On the base of a welding robot, a well 42 × 110 mm holds the battery board that keeps the position encoders counting, and this part closes the well and carries the board, so that both come out together. From the centre of the well, the casting has four M5 threads at ±18 mm across and ±63 mm along, and the board, 38 × 104 mm, has four M3 holes at ±15 and ±48 mm and hangs 8 mm below on threaded standoffs. The joint has a gasket and must keep out spatter and dust to IP54; on one long side a stop lug sweeps past 33 mm from the centre; 300 are needed a year.

The lid is a flat plate of 3 mm mild steel, laser-cut and powder coated, which stands up to spatter and to being levered off. It measures 60 × 142 mm. That laps the well by 9 mm along the sides and 16 mm at the ends, enough for the gasket and the M5 holes, and leaves 3 mm to the passing lug.

The standoffs need threads, so four M3 holes are tapped straight into the plate. Three millimetres give six turns of thread, plenty for a board that weighs well under 100 g, and no nuts are needed on the outside. The four M5 holes are 5.5 mm, which takes up the casting's tolerance. The corners have a 6 mm radius, and the cut edges are broken by tumbling because hands will meet them.

CAD program (build123d, mm):

```python
"""Battery lid. The origin lies on the axis about which the robot turns on its base, so the centre of the well is at x = -259, y = 0.
x runs across the well and y along it; the underside, which lies on the gasket, is z = 0."""

import math
from collections import namedtuple
from build123d import *

STOCK = 3
LEAD_IN = 0.5
DRILL_POINT = 0.182
PITCH = {3: 0.5, 4: 0.7, 5: 0.8, 6: 1, 8: 1.25, 10: 1.5, 12: 1.75, 32: 1.5}
CLEAR = {3: 3.4, 4: 4.5, 5: 5.5, 6: 6.6, 8: 9, 10: 11}
SLIP = 0.02
MILLED = 0.02  # a pilot too large for the boring head is milled to the middle of H7
FINE, TAPER_PLUG, COUNTERSINK = 1, 8, 2.24  # pitch and length of a DIN 906 plug; an ISO 10642 head over its thread
MARK = 5
MARK_DEEP = 3
FOOT_HALF, FOOT_WIDE, FOOT_TOP, ANCHOR_PITCH = 180, 190, 30, 300
DRUM_D = 352
DRUM_TOP = 148
BOX_REAR = -289
BOX_HALF = 96
LID_LEVEL = 176
BOTTOM_LEVEL = 11
DECK_LEVEL = 112
SUMP_LEVEL = 78
SUMP_D = 252
SUMP_PCD = 236
SUMP_DRAIN = (0, 85)
POST_HALF = 14
BUFFER_AT = (-213, 163.5)
BUFFER_D = 24
BOARD_AT = (-259, 0)
BOARD_PITCH = (30, 96)
EARTH_AT = (40, 116)
EARTH_LEVEL = -190
Reducer = namedtuple("Reducer", "d flange pcd count bolt pilot back out_d out bore ratio grams name")
RV_J1 = Reducer(250, 22, 233, 12, 10, 215, -28, 190, 41, 60, 50, 15000, "cycloidal reducer, hollow, 250 across, 50 to 1, 980 N m, with main bearings and seals")


def point(axis, level, spot):
    a, b = spot
    return Vector({"X": (level, a, b), "Y": (a, level, b), "Z": (a, b, level)}[axis])


def outward(way):
    return point(way[1], 1 if way[0] == "+" else -1, (0, 0))


def on(way, level, spot=(0, 0)):
    """The place at a spot of the face that looks along way, with z out of that face."""
    return Plane(point(way[1], level, spot), (0, 1, 0) if way[1] == "X" else (1, 0, 0), outward(way)).location


def polar(radius, angle, about=(0, 0)):
    return about[0] + radius * math.cos(math.radians(angle)), about[1] + radius * math.sin(math.radians(angle))


def ring(pcd, count, start=0, about=(0, 0)):
    return [polar(pcd / 2, start + 360 * k / count, about) for k in range(count)]


def grid(across, along):
    return [(a, b) for a in across for b in along]


def oblong(a0, a1, b0, b1, r):
    """An outline is a list of discs (a, b, radius), anticlockwise, joined by their tangents; a hollow corner has a negative radius."""
    return [(a1 - r, b0 + r, r), (a1 - r, b1 - r, r), (a0 + r, b1 - r, r), (a0 + r, b0 + r, r)]


def outline(discs, axis="Z", level=0, inset=0):
    discs = [(a, b, r - inset) for a, b, r in discs]
    if len(discs) == 1:
        return Wire.make_circle(discs[0][2], Plane(on("+" + axis, level, discs[0][:2])))
    normals = [math.degrees(math.atan2(q[1] - p[1], q[0] - p[0]) - math.acos((p[2] - q[2]) / math.dist(p[:2], q[:2]))) for p, q in zip(discs, discs[1:] + discs[:1])]
    edges = []
    for k, (disc, ahead) in enumerate(zip(discs, discs[1:] + discs[:1])):
        sweep = (normals[k] - normals[k - 1]) % 360 - 360 * (disc[2] < 0)
        arc = [point(axis, level, polar(disc[2], normals[k - 1] + sweep * t, disc)) for t in (0, 0.5, 1)]
        edges += [Edge.make_three_point_arc(*arc), Edge.make_line(arc[2], point(axis, level, polar(ahead[2], normals[k], ahead)))]
    return Wire(edges)


def prism(axis, discs, start, end, inset=0):
    return Solid.extrude(Face(outline(discs, axis, start, inset)), point(axis, end - start, (0, 0)))


def spun(axis, profile, spot=(0, 0)):
    """A round body from its half section (radius, level)."""
    corners = [point(axis, level, (spot[0] + r, spot[1])) for r, level in profile]
    return Solid.revolve(Face(Wire.make_polygon(corners)), 360, Axis(point(axis, 0, spot), point(axis, 1, (0, 0))))


def rod(axis, d, start, end, spot=(0, 0)):
    return Solid.make_cylinder(d / 2, abs(end - start), Plane(on("+" + axis, min(start, end), spot)))


Cut = namedtuple("Cut", "kind way level shape size depth cored fine spare", defaults=(0, 0, 0))


def faced(way, level, discs, stock=2 * STOCK):
    """An open face, finished at level."""
    return Cut("face", way, level + (stock if way[0] == "+" else -stock), discs, 0, stock)


def pocket(way, level, discs, depth, rim=0):
    """rim: the width that has metal, where the middle is open."""
    return Cut("pocket", way, level, discs, 0, depth, rim)


def bored(way, level, d, depth, spots=((0, 0),), cored=0):
    return Cut("bore", way, level, spots, d, depth, cored)


def seat(way, level, d, depth, spots=((0, 0),), cored=0):
    """A bore with a lead-in: bored to H7 up to 100."""
    return Cut("seat", way, level, spots, d + MILLED * (d > 100), depth, cored)


def sunk(way, level, spots, d, depth):
    """A flat-bottomed counterbore or spot face."""
    return Cut("counterbore", way, level, spots, d, depth)


def drilled(way, level, spots, d, depth):
    return Cut("drill", way, level, spots, d, depth)


def reamed(way, level, spots, d, depth, spare=1):
    """spare: how much deeper the drill goes."""
    return Cut("ream", way, level, spots, d, depth, spare=spare)


def tapped(way, level, spots, m, depth):
    return Cut("tap", way, level, spots, m, depth)


def port(way, level, spots, m, depth=TAPER_PLUG + 3):
    """For a DIN 906 taper plug, which sits flush."""
    return Cut("tap", way, level, spots, m, depth, fine=FINE)


def zero_mark(way, level, start, end, angle=0, about=(0, 0), depth=MARK_DEEP):
    """A notch along a radius of an axis."""
    return pocket(way, level, turned_by(oblong(start, end, -MARK / 2, MARK / 2, MARK / 2 - 0.1), angle, about), depth)


def pitch_of(cut):
    return cut.fine or PITCH[cut.size]


def pilot_hole(cut):
    """Diameter and full depth of the drill that goes first."""
    if cut.kind == "tap":
        return round((cut.size - pitch_of(cut)) / 0.05) * 0.05, cut.depth + 2 * pitch_of(cut)
    return (round(cut.size) - 0.2, cut.depth + cut.spare) if cut.kind == "ream" else (CLEAR[cut.size] if cut.kind == "countersink" else cut.size, cut.depth)


def cutters(cut):
    if cut.kind in ("face", "pocket", "outline"):
        ends = cut.level, cut.level - (cut.depth if cut.way[0] == "+" else -cut.depth)
        inside = prism(cut.way[1], cut.shape, *ends)
        return [rod(cut.way[1], cut.size + 1, *ends) - inside if cut.kind == "outline" else inside]
    r, (core, deep) = cut.size / 2, pilot_hole(cut)
    wall = [(r + LEAD_IN, 0), (r, -LEAD_IN), (r, -cut.depth)] if cut.kind == "seat" else [(r, 0), (r, -cut.depth)]
    if cut.kind in ("tap", "ream"):
        wall += [(core / 2, -level) for level in sorted({cut.depth, deep})]
    if cut.kind == "countersink":
        wall = [(COUNTERSINK * r, 0), (core / 2, core / 2 - COUNTERSINK * r), (core / 2, -deep)]
    tip = DRILL_POINT * core if cut.kind in ("tap", "ream", "drill") and core <= 25 else 0
    tool = spun("Z", [(0, 0), *wall, (0, -deep - tip)])
    return [tool.moved(on(cut.way, cut.level, spot)) for spot in cut.shape]


def machine(cuts):
    """Takes the features out of the part that is being built."""
    for kinds in (("face", "pocket", "outline"), ("bore", "counterbore", "back face"), ("seat",), ("drill", "ream", "tap", "countersink")):
        if tools := [tool for cut in cuts.values() if cut.kind in kinds for tool in cutters(cut)]:
            add(tools, mode=Mode.SUBTRACT)


def case_bolts(unit, about=(0, 0)):
    return ring(unit.pcd, unit.count, 180 / unit.count, about)


def shifted(spots, by):
    return [(a + by[0], b + by[1], *rest) for a, b, *rest in spots]


def grown(discs, by):
    return [(a, b, r + by) for a, b, r in discs]


def turned_by(spots, angle, about):
    return [(*polar(math.hypot(a, b), math.degrees(math.atan2(b, a)) + angle, about), *rest) for a, b, *rest in spots]


BOTTOM_OPENING = [(0, 0, 146), (-166, 104, -30), (-262, 62, 12), (-262, -62, 12), (-166, -104, -30)]
SUMP_SCREWS = ring(SUMP_PCD, 12, 7.5)
ANCHORS = grid((-ANCHOR_PITCH / 2, ANCHOR_PITCH / 2), (-ANCHOR_PITCH / 2, ANCHOR_PITCH / 2))
BASE_CUTS = {
    "feet": faced("-Z", 0, oblong(-FOOT_HALF, FOOT_HALF, -FOOT_WIDE, FOOT_WIDE, 24), STOCK + 0.5),
    "bottom plate's seat": pocket("-Z", 0, grown(BOTTOM_OPENING, 18), BOTTOM_LEVEL, 21),
    "lid's face": faced("+Z", LID_LEVEL, oblong(-294, -198, -74, 74, 5), STOCK + 0.5),
    "connector plate's face": faced("-X", BOX_REAR, oblong(-BOX_HALF - 3, BOX_HALF + 3, 2, LID_LEVEL + 6, 5), STOCK + 0.5),
    "sump's face": bored("-Z", SUMP_LEVEL - 4, SUMP_D + 6, 4, cored=RV_J1.pilot - 6),
    "sump cover's screws": tapped("-Z", SUMP_LEVEL, SUMP_SCREWS, 5, 11.5),
    "J1 grease outlet": port("+Y", DRUM_D / 2, [SUMP_DRAIN], 10),  # new grease goes in over the gears, and drives the old down through the reducer
    "J1 grease way": drilled("+Y", DRUM_D / 2, [SUMP_DRAIN], 8, 72),
    "drum's rim": bored("+Z", DRUM_TOP + 4, DRUM_D + 4, 4, cored=DRUM_D - 24),
    "reducer's seat": bored("+Z", DECK_LEVEL + 4, RV_J1.d + 8, 4, cored=RV_J1.pilot - 6),
    "reducer's pilot": seat("+Z", DECK_LEVEL, RV_J1.pilot, DECK_LEVEL - SUMP_LEVEL + 1, cored=RV_J1.pilot - 6),
    "reducer's screws": tapped("+Z", DECK_LEVEL, case_bolts(RV_J1), 10, 21),
    "anchor spot faces": sunk("+Z", FOOT_TOP + 1, ANCHORS, 34, 3),
    "anchor holes": drilled("-Z", 0, ANCHORS, 18, FOOT_TOP + 1),  # M16 anchors
    "clamping holes": drilled("+Z", FOOT_TOP, grid((-62, 62), (-179, 179)), 8, FOOT_TOP - 6),  # hold the casting on the mill
    "post's left flank": pocket("+Z", LID_LEVEL, oblong(-231, -194, POST_HALF, POST_HALF + 12, 5), BUFFER_D + 2),
    "post's right flank": pocket("+Z", LID_LEVEL, oblong(-231, -194, -POST_HALF - 12, -POST_HALF, 5), BUFFER_D + 2),
    "buffers' studs": tapped("+Y", POST_HALF, [BUFFER_AT], 8, 2 * POST_HALF + 3),
    "locating holes": reamed("-Z", 0, [(side * 105, side * 170) for side in (-1, 1)], 12 + SLIP, FOOT_TOP + 1),  # for two pins in the floor plate
    "drain": drilled("+Y", DRUM_D / 2, [(0, DECK_LEVEL + STOCK + 3.5)], 6, 14),  # of the cup round the reducer
    "J1 zero mark": zero_mark("+Z", DRUM_TOP, DRUM_D / 2 - 7, DRUM_D / 2 + 5, 90),
    "earth spot": sunk("-X", EARTH_LEVEL - 4, [EARTH_AT], 24, 4),
    "earth screw": tapped("-X", EARTH_LEVEL, [EARTH_AT], 6, 9.5),
    "lid's screws": tapped("+Z", LID_LEVEL, shifted(grid((-18, 18), (-63, 63)), BOARD_AT), 5, 10),
    "bottom plate's screws": tapped("-Z", BOTTOM_LEVEL, [polar(155, 32 * k) for k in range(-4, 5)] + grid((-245, -165), (-82, 82)) + grid((-282,), (-48, 48)), 5, 16),
    "connector plate's screws": tapped("-X", BOX_REAR, grid((-78, -26, 26, 78), (17, 139)) + grid((-78, 78), (78,)), 5, 11),
}
PANEL = 3
BOARD_HOLES = grid(*[(-v / 2, v / 2) for v in BOARD_PITCH])
LID = shifted(oblong(-30, 30, -71, 71, 6), BOARD_AT)
LID_CUTS = {"standoffs": tapped("+Z", PANEL, shifted(BOARD_HOLES, BOARD_AT), 3, PANEL + 1)}
discs = LID
thickness = PANEL
holes = [(BASE_CUTS["lid's screws"].shape, CLEAR[5])]
windows = ()
cuts = LID_CUTS

with BuildPart() as sheet:
    with BuildSketch():
        add(Face(outline(discs)))
        for spots, d in holes:
            with Locations(*spots):
                Circle(d / 2, mode=Mode.SUBTRACT)
        for window in windows:
            add(Face(outline(window)), mode=Mode.SUBTRACT)
    extrude(amount=thickness)
    machine(cuts or {})

result = sheet.part
```
